- A robot's operator watches the gripper through a small camera above the wrist. This part holds it, and lets it be turned level and slid out for a change.
- Camera: a 50 mm cylinder, 170 g, pushed in from the front.
- Its axis is 34 mm above the flat top of the wrist's box, and parallel to it.
- The box has two M3 threads on a line below that axis, 16 mm before and behind the clamp's middle. They go right through its 4 mm wall, and a plate lies close behind the front one.
- Knocks are likely when the arm works in tight places; rain and mud are certain.
- 30 a year.

The camera has to go in from the front and turn before it is fixed, so it gets a closed ring with one set screw. The bore is 50.1 mm, and an M4 thread comes in from the side, where a key reaches it. The ring is 4 mm thick, which gives that screw its thread, and 18 mm long, so that the camera can't tilt much.

From the ring, the sides run straight down to a 16 mm wide foot. Ring and foot are milled from one block of 6061, so no joint between them can work loose under knocks. The two foot screws and the set screw could, so all three are set with a removable compound that locks and seals.

The camera leaves only 9 mm above the box. The foot is 4.5 mm thick and 42 mm long, so its two screws lie outside the ring. They are M3x8, which puts 3.5 mm of thread in the box's wall; a 10 mm screw would run against the plate behind it. They are driven from above while the ring is still empty, and their heads then stay clear under the camera. Anodising keeps out the weather.

The part in build123d (millimetres):

```python
"""Camera clamp.

The origin is on the camera's axis, in the middle of the ring. x runs along that axis and z up, so the box's top is at z = -34.
HAND_Z (the box's underside and top) and EYE_Z (the camera's axis) are heights from the wrist's roll axis.
"""

import math
from functools import cache
from build123d import *

HAND_Z = (-28, 46)
EYE_Z = 80
EYE_D = 50
EYE_FOOT_T = 4.5
EYE_SCREWS = (-16, 16)
AXES = {"X": (Plane.YZ, (1, 0, 0)), "Y": (Plane.XZ, (0, 1, 0)), "Z": (Plane.XY, (0, 0, 1))}
CLEAR = {2: 2.4, 3: 3.4, 4: 4.5, 5: 5.5, 6: 6.6, 8: 9}
HERE = Location()


def discs(d, centres=((0, 0),)):
    with BuildSketch(mode=Mode.PRIVATE) as sketch:
        with Locations(*centres):
            Circle(d / 2)
    return sketch.sketch


def outline(points):
    """A polygon; a third number at a corner is its radius."""
    corners = [tuple(p[:2]) for p in points]
    if sum(a[0] * b[1] - b[0] * a[1] for a, b in zip(corners, corners[1:] + corners[:1])) < 0:
        corners.reverse()
    with BuildSketch(mode=Mode.PRIVATE) as sketch:
        Polygon(*corners, align=None)
        for x, y, r in (p for p in points if len(p) > 2 and p[2]):
            fillet(sketch.vertices().sort_by_distance((x, y, 0))[0], r)
    return sketch.sketch


def oblong(x0, x1, y0, y1, r=0):
    return outline([(x0, y0, r), (x1, y0, r), (x1, y1, r), (x0, y1, r)])


def wrap(*circles):
    """The outline of a band round circles (x, y, radius) that are given counter-clockwise."""
    ways = [math.atan2(b[1] - a[1], b[0] - a[0]) - math.acos((a[2] - b[2]) / math.dist(a[:2], b[:2])) for a, b in zip(circles, circles[1:] + circles[:1])]
    on = lambda c, t: (c[0] + c[2] * math.cos(t), c[1] + c[2] * math.sin(t))
    with BuildSketch(mode=Mode.PRIVATE) as sketch:
        with BuildLine():
            for k, c in enumerate(circles):
                if c[2]:
                    ThreePointArc(on(c, ways[k - 1]), on(c, ways[k - 1] + (ways[k] - ways[k - 1]) % math.tau / 2), on(c, ways[k]))
                Line(on(c, ways[k]), on(circles[(k + 1) % len(circles)], ways[k]))
        make_face()
    return sketch.sketch


def pad(sketch, a, b, axis="Z", mode=Mode.ADD, on=HERE):
    """Extrudes from a to b along an axis. Sketches lie in (y, z) for X, (x, z) for Y and (x, y) for Z."""
    plane, way = AXES[axis]
    extrude(on * Pos(Vector(way) * a) * plane.location * sketch, b - a, dir=(on * Pos(way)).position - on.position, mode=mode)


def cut(sketch, a, b, axis="Z", on=HERE):
    pad(sketch, a, b, axis, Mode.SUBTRACT, on)


def drilled(d, centres, a, b, axis="Z", on=HERE):
    cut(discs(d, centres), a, b, axis, on)


@cache
def make_camera_clamp():
    foot = HAND_Z[1] - EYE_Z
    with BuildPart() as clamp:
        pad(wrap((0, 0, EYE_D / 2 + 4), (-8, foot, 0), (8, foot, 0)), -9, 9, "X")
        pad(oblong(-21, 21, -8, 8), foot, foot + EYE_FOOT_T)
        drilled(EYE_D + 0.1, [(0, 0)], -9, 9, "X")
        drilled(CLEAR[3], [(x, 0) for x in EYE_SCREWS], foot, foot + EYE_FOOT_T)
        drilled(4, [(0, 0)], -EYE_D, 0, "Y")
    return clamp.part


result = make_camera_clamp()
```
